A lift door of about 13.6 kg is balanced by two equal counterweights, one on each rope. Design the counterweight. Each must match half the door within 5%, since any difference is felt as hand force.

It hangs in a fixed vertical tube with a bore of 96 mm and a length of 696.5 mm, standing on the cabinet floor. It travels 520 mm and has to stay wholly inside the tube at both ends, with some length to spare for setting the rope. It shouldn't rub on the way. If the rope parts, the tube keeps it upright.

The rope ends in an M6 stud on the tube's axis, which offers 12 mm of thread below its locknut. The pull is 67 N. The rope is 2 mm thick and comes down from a sheave through a sleeve in the deck, which has a bore of 16 mm and is in line with the tube. Over the travel, the rope's turns walk 8.3 mm along the sheave.

Bottles of water and ethanol solutions stand in the same cabinet, so allow for damp. We need 80 a year.

Only mass and fit matter here, so the cheapest shape is a length of round steel bar, sawn and tapped. In 90 mm S235 bar, 137 mm gives 871 cm³ x 7.85 g/cm³ = 6.84 kg, against 6.8 asked. One millimetre of length is 50 g, so an ordinary saw cut is accurate enough, and the length can follow if the finished door weighs a little more or less.

The diameter leaves 3 mm all round in the tube. That is enough only if the rope is held on the tube's axis: left to itself, its walk of 8.3 mm along the sheave takes the weight at least 4.1 mm off the axis at one end of the travel, and the weight rubs. I therefore ask the deck's designer for a flanged plastic bush in the sleeve, a tight fit in its 16 mm bore, with a 3 mm bore of its own and slit to go over the rope. This holds the rope within 0.5 mm of the axis, and the weight then hangs free with 2.5 mm to spare. Of the tube's length, 696.5 - 520 - 137 = 39.5 mm remains for setting the rope. An 80 mm bar would have to be 173 mm long for the same mass, which would leave only about 3 mm.

An M6 hole in the middle of the top face, 18 mm deep, takes the stud's 12 mm with room for the tap's lead. Zinc plating, 8 micrometres thick, protects the steel from damp.

The part in build123d (millimetres):

```python
"""Weight."""

from build123d import *

WEIGHT_D = 90
WEIGHT_H = 137
WEIGHT_TAP = 18
CUT = Mode.SUBTRACT


def rod(d, z0, z1, at=Pos(), mode=Mode.ADD):
    with Locations(at * Pos(Z=(z0 + z1) / 2)):
        Cylinder(d / 2, z1 - z0, mode=mode)


def drill(places, d, depth=18):
    with Locations(*places):
        Cylinder(d / 2, depth, align=(Align.CENTER, Align.CENTER, Align.MAX), mode=CUT)


with BuildPart() as weight:
    rod(WEIGHT_D, 0, WEIGHT_H)
    drill([Pos(Z=WEIGHT_H)], 6, WEIGHT_TAP)  # M6

result = weight.part
```
